The switchgear of a welding machine needs a dustproof housing on the machine's side wall, 60 times a year. This part is its back and two sides; separate ends close top and bottom. From the wall's face and the housing's centre: a 410 x 360 mm mounting plate stands on five M8 pillars at (±190, ±165) and (150, -165), and its deepest device reaches 194 mm out. The door is a tray 450 x 400 mm with its face at 230 mm, its edge at 211 mm and a 6 mm foam seal inside. Fittings sit 142 mm below centre: on the front side, M25 glands 165 and 105 mm out and a 20 mm socket at 55; on the rear side, M25 glands at 140 and 95 and a 20 mm socket at 55. A snap-in fan needs a 92 mm square opening in the rear side, 100 mm up and 115 mm out.

Dust gets in at joints, so back and sides are one folded sheet, with seams only where the ends go in. It is 1.5 mm DC01, 450 mm wide, 400 mm high and 210 mm deep, which leaves 16 mm in front of the deepest device.

The door's seal needs an edge to close on. Each side turns in by 16 mm and then up to 224.5 mm, inside the door's tray. The seal's face lies at 222.5 mm, so the edge sinks 2 mm into it. The rim also stiffens the thin sides.

At the corners the rims are cut back with 0.2 mm gaps, so that they butt against those of the ends and can be welded shut. The sheet is folded from the rims inward, because the last bends must leave room for the tool.

All openings are laser-cut in the flat. The five pillar holes are 9 mm, for M8. Powder coating follows welding.

The part in CadQuery (millimetres):

```python
"""Cabinet. Back and sides in one; the rim steps in, and up into the door."""

import cadquery as cq

CABINET_W = 450
CABINET_H = 400
CABINET_D = 210
SHEET, SHEET_BEND, CORNER_GAP, CABINET_RIM = 1.5, 2, 0.2, 16
DOOR_GAP, DOOR_D, SEAL_T, SEAL_SQUEEZE = 1, 19, 6, 2
DOOR_FACE = CABINET_D + DOOR_GAP + DOOR_D
GLAND_HOLE = 25.2
SOCKET_HOLE = 20.2
FITTING_Y, MAINS_OUT, LIMIT_OUT, SOCKET_OUT = -142, 165, 105, 55  # on the front side
MOTOR_OUT = (140, 95)  # glands on the rear side, beside the pendant's socket
VENT = 92
VENT_AT = (100, 115)
FRAME_EARTH_AT = (150, -165)  # a fifth standoff earths the frame
PLATE_SCREWS = [*((x, y) for x in (-190, 190) for y in (-165, 165)), FRAME_EARTH_AT]
CLEAR = {4: 4.5, 5: 5.5, 6: 6.6, 8: 9, 10: 11, 12: 13.5, 16: 17.5}

BEND_OUT = SHEET + SHEET_BEND
RIM_UP = DOOR_FACE - SHEET - SEAL_T + SEAL_SQUEEZE  # the rim's edge sinks a third into the door's seal
SIDE_X = CABINET_W / 2
RIM_X = SIDE_X - CABINET_RIM
SIDE_RIM_L = CABINET_H - 2 * CABINET_RIM
SIDE_LEDGE_L = SIDE_RIM_L + 2 * (SHEET_BEND - CORNER_GAP)
FRONT_SIDE_HOLES = [((FITTING_Y, MAINS_OUT), GLAND_HOLE), ((FITTING_Y, LIMIT_OUT), GLAND_HOLE), ((FITTING_Y, SOCKET_OUT), SOCKET_HOLE)]
REAR_SIDE_HOLES = [*(((FITTING_Y, out), GLAND_HOLE) for out in MOTOR_OUT), ((FITTING_Y, SOCKET_OUT), SOCKET_HOLE)]

# half of the bent sheet: along its outer face to the rim's edge, and back along its inner face
cabinet = (
    cq.Workplane("XZ", origin=(0, CABINET_H / 2, 0))
    .moveTo(0, 0)
    .lineTo(SIDE_X - BEND_OUT, 0)
    .tangentArcPoint((BEND_OUT, BEND_OUT))
    .lineTo(SIDE_X, CABINET_D - BEND_OUT)
    .tangentArcPoint((-BEND_OUT, BEND_OUT))
    .lineTo(RIM_X + SHEET_BEND, CABINET_D)
    .tangentArcPoint((-SHEET_BEND, SHEET_BEND))
    .lineTo(RIM_X, RIM_UP)
    .lineTo(RIM_X - SHEET, RIM_UP)
    .lineTo(RIM_X - SHEET, CABINET_D + SHEET_BEND)
    .tangentArcPoint((BEND_OUT, -BEND_OUT))
    .lineTo(SIDE_X - BEND_OUT, CABINET_D - SHEET)
    .tangentArcPoint((SHEET_BEND, -SHEET_BEND))
    .lineTo(SIDE_X - SHEET, BEND_OUT)
    .tangentArcPoint((-SHEET_BEND, -SHEET_BEND))
    .lineTo(0, SHEET)
    .close()
    .extrude(CABINET_H)
    .mirror("YZ", union=True)
)

# the rim and its ledge end short of the cabinet's ends
for length, inset in ((SIDE_RIM_L, CABINET_RIM - SHEET_BEND), (SIDE_LEDGE_L, BEND_OUT)):
    cabinet = cabinet.cut(
        cq.Workplane("XY", origin=(0, 0, CABINET_D - BEND_OUT))
        .pushPoints([(0, way * (length + CABINET_RIM) / 2) for way in (-1, 1)])
        .box(CABINET_W - 2 * inset, CABINET_RIM, DOOR_D + 5, centered=(True, True, False))
    )

cabinet = cabinet.cut(cq.Workplane("XY").pushPoints(PLATE_SCREWS).circle(CLEAR[8] / 2).extrude(SHEET))

for x, depth, holes in ((SIDE_X, -SHEET, FRONT_SIDE_HOLES), (-SIDE_X, SHEET, REAR_SIDE_HOLES)):
    for at, d in holes:
        side = cq.Workplane("YZ", origin=(x, 0, 0))  # points on it are (y, z)
        cabinet = cabinet.cut(side.pushPoints([at]).circle(d / 2).extrude(depth))

cabinet = cabinet.cut(cq.Workplane("XY").box(4 * SHEET, VENT, VENT).translate((-SIDE_X, *VENT_AT)))

result = cabinet
```
